We need the right flank skin of an indoor inspection robot, 150 a year. Datum: floor level between the drive wheels, x right, y forward, z up.

The outside follows the styling surface. At z = 110 its x is 156 at the rear edge, 205 at y = 0 and 183 at the front edge. At z = 560 these are 127, 163 and 139. Neighbouring skins end at y = ±140.8, with the skirt's top at z = 109 and the deck's lower edge at z = 560.8.

A recessed handle comes through from inside, centred at y = 0, z = 480. Its round-ended rim is 122 long and 46 high. It takes the lifting load; it and a rib at z = 307 hold the skin. A wheel cover sits outside on four 6 mm pegs at (y, z) = (±58, 150) and (±68, 120). A 2 mm lamp lead enters at (48, 174). Only the outer face shows.

This is a large, gently curved panel that carries little load. An injection tool 450 mm high would be hard to pay back on 150 a year, so I thermoform it in ABS. A hollow tool shapes the outer face directly, and that is the face people see once it is painted.

The wall is 3.05 mm. The skin ends at y = ±140 and z = 110 and 560, which leaves seams of 0.8 to 1 mm. The flank has no undercut seen from the side, so it draws straight off the tool.

A router cuts the edges and the handle's opening, 123 × 47 mm, which gives the rim 0.5 mm all round. The four peg holes are 6.5 mm, so the cover can settle before its glue sets. The lamp lead's hole has the same diameter, so one drill and one jig make all five.

The part in CadQuery (millimetres):

```python
"""Side shell right."""

import math
import cadquery as cq

SIDES = (1, -1)


def both(*points):
    """The points, then their mirror images, with the first coordinate negated."""
    return [(s * p[0], *p[1:]) for s in SIDES for p in points]


BODY_ROWS = [(90, 205, 150, 185, -239, 278, 9, -160, -60),
             (125, 205, 150, 185, -239, 278, 9, -160, -60),
             (155, 203, 149, 184, -237, 278, 7, -160, -60),
             (182, 197, 148, 182, -222, 277, 5.6, -162, -56),
             (210, 189, 147, 179, -205, 275, 4.9, -166, -48),
             (250, 181, 146, 177, -195, 270, 4.4, -175, -35),
             (310, 175, 143, 174, -194, 261, 4.1, -190, -15),
             (430, 170, 139, 169, -194, 238, 3.7, -205, 0),
             (560, 163, 136, 162, -194, 208, 3.3, -215, 0),
             (590, 161, 135, 160, -194, 201, 3.2, -215, 0)]
NOSE_FULLNESS, NOSE_BLEND = 2.7, (65, 215)
RING_POINTS, RING_STEP = 64, 15
SHELL_WALL = 3.05  # the flatter a shell, the thicker it comes off its tool
SHELL_Z = (110, 560)
SEAM_Y = 140
GRIP_AT, GRIP_L, GRIP_H, GRIP_RIM = (0, 480), 112, 36, 5
GRIP_FLOOR = 128
GRIP_HOLE = (GRIP_L + 2 * GRIP_RIM + 1, GRIP_H + 2 * GRIP_RIM + 1)
ARCH_FACE = 213
ARCH_PEGS, PEG_D = both((58, 150), (68, 120)), 6
LAMP_WAY = (48, 174)


def row_slopes():
    """The rate of change of every value at each of the given rows."""
    rates = [[(v - u) / (b[0] - a[0]) for u, v in zip(a, b)] for a, b in zip(BODY_ROWS, BODY_ROWS[1:])]
    inner = [[2 * p * q / (p + q) if p * q > 0 else 0 for p, q in zip(a, b)] for a, b in zip(rates, rates[1:])]
    return [rates[0], *inner, rates[-1]]


BODY_SLOPES = row_slopes()


def row_at(z):
    """The row at any height, on curves that pass through the given rows and never overshoot them."""
    k = min(max(sum(r[0] <= z for r in BODY_ROWS) - 1, 0), len(BODY_ROWS) - 2)
    h = BODY_ROWS[k + 1][0] - BODY_ROWS[k][0]
    t = (z - BODY_ROWS[k][0]) / h
    return [(1 + 2 * t) * (1 - t) ** 2 * a + t * (1 - t) ** 2 * h * p + t * t * (3 - 2 * t) * b + t * t * (t - 1) * h * q
            for a, b, p, q in zip(BODY_ROWS[k], BODY_ROWS[k + 1], BODY_SLOPES[k], BODY_SLOPES[k + 1])]


def skin_point(angle, z):
    """The skin at a height, so many degrees round from the nose."""
    _, axle, tail_half, nose_half, tail, nose, fullness, start, end = row_at(round(z, 2))
    u, v = math.sin(math.radians(angle)), math.cos(math.radians(angle))
    n = NOSE_FULLNESS if v > 0 else fullness
    r = (abs(u) ** n + abs(v) ** n) ** (-1 / n)
    y = r * v * (nose if v > 0 else -tail)
    half, t = (nose_half, (NOSE_BLEND[1] - y) / (NOSE_BLEND[1] - NOSE_BLEND[0])) if v > 0 else (tail_half, (y - start) / (end - start))
    t = min(max(t, 0), 1)
    return r * u * (half + (axle - half) * t * t * (3 - 2 * t)), y, z


def skin_normal(angle, z):
    a, b, c, d = skin_point(angle, z + 1), skin_point(angle, z - 1), skin_point(angle + 0.5, z), skin_point(angle - 0.5, z)
    rise, run = ((a[0] - b[0]) / 2, (a[1] - b[1]) / 2), (c[0] - d[0], c[1] - d[1])
    n = (-run[1], run[0], rise[0] * run[1] - rise[1] * run[0])
    return tuple(v / math.hypot(*n) for v in n)


def ring(z, inset):
    """The section at z, inset square to the skin."""
    points = []
    for k in range(RING_POINTS):
        angle, source = 360 * k / RING_POINTS, z
        n = skin_normal(angle, z)
        for _ in range(2 if inset else 0):
            source = z + n[2] * inset
            n = skin_normal(angle, source)
        x, y, _ = skin_point(angle, source)
        points.append(cq.Vector(x - n[0] * inset, y - n[1] * inset, z))
    edge = cq.Edge.makeSpline(points, periodic=True, parameters=list(range(RING_POINTS + 1)))
    return cq.Wire.assembleEdges([edge])


def body(inset=0):
    """The body as one solid, or the room inside a wall."""
    rings = [ring(z, inset) for z in range(BODY_ROWS[0][0], BODY_ROWS[-1][0], RING_STEP)]
    return cq.Workplane(obj=cq.Solid.makeLoft(rings))


def make_side_shell_right():
    shell = (
        cq.Workplane("XY", origin=(0, 0, SHELL_Z[0]))
        .box(300, 2 * SEAM_Y, SHELL_Z[1] - SHELL_Z[0], centered=(False, True, False))
        .intersect(body())
        .cut(body(SHELL_WALL))
    )
    grip = (
        cq.Workplane("YZ", origin=(GRIP_FLOOR, *GRIP_AT))
        .slot2D(*GRIP_HOLE)
        .extrude(ARCH_FACE - GRIP_FLOOR)
    )
    holes = (
        cq.Workplane("YZ", origin=(ARCH_FACE, 0, 0))
        .pushPoints([*ARCH_PEGS, LAMP_WAY])
        .circle((PEG_D + 0.5) / 2)
        .extrude(-40)
    )
    return shell.cut(grip).cut(holes)


result = make_side_shell_right()
```
